When the end buffers of a cutting head are off for service, nothing keeps its guide blocks from running off their rails. Please design a small post for the last hole at each rail end.

The rail is 15 mm high. Its hole passes an M4 screw and has a counterbore 7.5 mm across and 5.3 deep; below it is a threaded aluminium beam. A rubber sleeve, 13.5 bore, 20 outside, 12 long, goes round the post to soften the blow. The head's plate passes 13 mm above the rail's top. Expect 200 N sideways, 6 mm above the rail, from someone pushing the head by hand. Quantity: 480 a year.

A lone M4 screw would bend under a sideways push, so the post has a spigot that fills the rail's counterbore: 7.4 across and 4.3 deep, clear of the bottom. The rail takes the side load and the screw only holds the post down. At the rail's top, 200 N x 6 mm on the hollow 7.4 section gives about 35 MPa, little for C45.

The body is 14 across, so the 13.5 sleeve grips it by stretching, and 12 high, which fills the sleeve and stays 1 below the passing plate. The screw's head sinks into an 8 mm bore and rests 6 above the rail, so it doesn't stand out either.

Every surface is round about one axis, so the post is turned from bar in two set-ups. A chamfer at the top leads the sleeve on. Blackening is enough indoors.

The model, in build123d:

```python
"""Y stop."""

import math
from build123d import *

LEAD_IN = 0.5
CLEAR = {3: 3.4, 4: 4.5, 5: 5.5, 6: 6.6, 8: 9}
SINK = {3: (6, 3.2), 4: (8, 4.4), 5: (9.5, 6), 6: (11, 6.5), 8: (15, 8.5)}  # counterbore: across, deep
RAIL = {20: (20, 17.5, 5, (9.5, 8.5)), 15: (15, 15, 4, (7.5, 5.3)), 12: (12, 8, 3, (6, 4.5))}
BUFFER_H = 12
BUFFER_SEAT = 6
STOP_D = 14


def chamfered(profile):
    """A half section with its chamfers cut."""
    points = []
    for before, corner, after in zip(profile[-1:] + profile, profile, profile[1:] + profile[:1]):
        here = corner[:2]
        points += [tuple(h + (n - h) * corner[2] / math.dist(here, near[:2]) for h, n in zip(here, near)) for near in (before, after)] if len(corner) > 2 else [here]
    return [p for p, q in zip(points, points[1:] + points[:1]) if math.dist(p, q) > 1e-6]


def turned(profile, mode=Mode.ADD):
    with BuildSketch(Plane.XZ) as section:
        Polygon(*chamfered(profile), align=None)
    revolve(section.sketch, Axis.Z, mode=mode)


def stop_profile(size):
    """Its spigot fills a counterbore of the rail, so that the screw takes no bending."""
    _, _, m, (across, deep) = RAIL[size]
    bore, spigot, head, end = CLEAR[m] / 2, across / 2 - 0.05, SINK[m][0] / 2, 1 - deep
    return [(bore, end), (spigot, end, 0.3), (spigot, 0), (STOP_D / 2, 0), (STOP_D / 2, BUFFER_H, LEAD_IN), (head, BUFFER_H), (head, BUFFER_SEAT), (bore, BUFFER_SEAT)]


profile = stop_profile(15)

with BuildPart() as part:
    turned(profile)

result = part.part
```
